This is the visible skin of a countertop juicer, a cone that must look and feel solid; heights are from the counter, radii from the body's axis. It stands in a groove of the base (floor at 16.5 mm, outer wall at radius 72 mm), surrounds a plastic sleeve of radius 69.2 mm plus 0.1 mm per mm of height, and ends under a trim whose edge runs 5 mm below a plane that crosses the axis at 203 mm and falls 5° forward, dipping in front to a round U 56 mm wide with its foot at 116 mm, where the middle 32 mm may rise 2.5 mm behind the trim to shed spills. At the back, 8 mm either side of centre, a bracket's 7.7 mm spigots pass at 185 mm and 4.2 mm screws at 144 mm, and motor air needs 1,000 mm² of outlet between 60 and 115 mm that no 3 mm pin can enter; 100,000 a year.

The skin carries no load but the bracket's clamping, so it can be thin: 0.5 mm stainless 304, lacquered red. Drawing a cone this deep takes several draws, so it is blanked flat with notch, holes and slots in one stroke, rolled, and butt welded down the back, where the seam is ground flush.

That needs a plain cone. Its outside radius is 70 mm plus 0.1 mm per mm of height, which leaves 0.3 mm over the sleeve and 0.35 mm inside the groove's wall. The lower edge stays 0.6 mm off the groove's floor and the upper edge 0.2 mm short of the trim. At the foot of the U a tongue 31.6 mm wide rises behind the trim, so juice runs down the outside.

Ten slots of 2.8 × 40 mm give 1,100 mm² of outlet and stop the 3 mm pin. Four 8.5 mm holes clear the bracket's spigots and screws.

The part in CadQuery (millimetres):

```python
"""Wrap."""

import cadquery as cq

WALL = 2.5
SHEET = 0.5
PLAY = 0.2
BODY_R, FLARE, BODY_TOP = 70, 0.1, 225  # radius at the counter, and its growth with height
RIM_Z, RIM_SLOPE, TRIM_W = 203, 5, 5
RIM = cq.Plane(cq.Location((0, 0, RIM_Z), (0, 1, 0), RIM_SLOPE))
NOTCH_TOP, NOTCH_FOOT, NOTCH_DEPTH, SHOULDER_R, NOTCH_R = 25.5, 21.5, 74, 50, 21
DECK_Z = 141
TROUGH_X = 46
TROUGH = cq.Plane(cq.Location((TROUGH_X, 0, DECK_Z), (0, 1, 0), 75))
DRIP_W = 32
VENT_W, VENT_PITCH, VENT_Z, VENT_H = 2.8, 5, 88, 40  # slots too narrow for a 3 mm test pin
VENTS = [side * (4.5 + k * VENT_PITCH) for k in range(5) for side in (1, -1)]
BASE_R = 83
FLOOR_Z = 16.5
FIX_Y = 8
FIX_Z = 185
WRAP_HOLE = 8.5
ANCHOR_Z = 144
HOLES = [(y, z) for z in (FIX_Z, ANCHOR_Z) for y in (FIX_Y, -FIX_Y)]
UP = (True, True, False)


def radius(z, off=0):
    return BODY_R + FLARE * z + off


def window(off):
    """All that lies above the sloping rim and in its U-shaped notch, grown by off."""
    half = [(NOTCH_FOOT + off, -NOTCH_DEPTH - off), (NOTCH_TOP + off, -off), (150, -off), (150, 60)]
    shoulders = cq.selectors.BoxSelector((0, -60, -off - 1), (150, 60, -off + 1))
    room = (
        cq.Workplane("YZ")
        .polyline(half + [(-y, z) for y, z in half[::-1]])
        .close()
        .extrude(150)
        .edges("|X")
        .edges(shoulders)
        .fillet(SHOULDER_R - off)
        .edges("|X and <Z")
        .fillet(NOTCH_R + off)
        .rotate((0, 0, 0), (0, 1, 0), RIM_SLOPE)
        .translate((0, 0, RIM_Z))
    )
    outside = cq.Workplane(TROUGH).workplane(offset=-off).box(600, 600, 300, centered=UP)
    above = cq.Workplane(RIM).workplane(offset=-off).box(300, 300, 60 + off, centered=UP)
    return room.intersect(outside).union(above)


def notch(play):
    """What is cut from the wrap. At the foot of the U it keeps a tongue, which rises behind the trim."""
    tongue = cq.Workplane("XY").box(300, DRIP_W - 2 * play, DECK_Z, centered=UP).cut(window(WALL + play))
    return window(TRIM_W + play).cut(tongue)


def vents():  # the cooling air leaves at the back, above the motor
    return (
        cq.Workplane("YZ")
        .pushPoints([(y, VENT_Z) for y in VENTS])
        .slot2D(VENT_H, VENT_W, 90)
        .extrude(-BASE_R)
    )


low = FLOOR_Z + 3 * PLAY
wrap = (
    cq.Workplane("XZ")
    .polyline([
        (-radius(low), low),
        (-radius(BODY_TOP), BODY_TOP),
        (-radius(BODY_TOP, -SHEET), BODY_TOP),
        (-radius(low, -SHEET), low),
    ])
    .close()
    .revolve(360, (0, 0, 0), (0, 1, 0))
    .cut(notch(PLAY))
    .cut(vents())
    .cut(cq.Workplane("YZ").pushPoints(HOLES).circle(WRAP_HOLE / 2).extrude(-100))
)

result = wrap
```
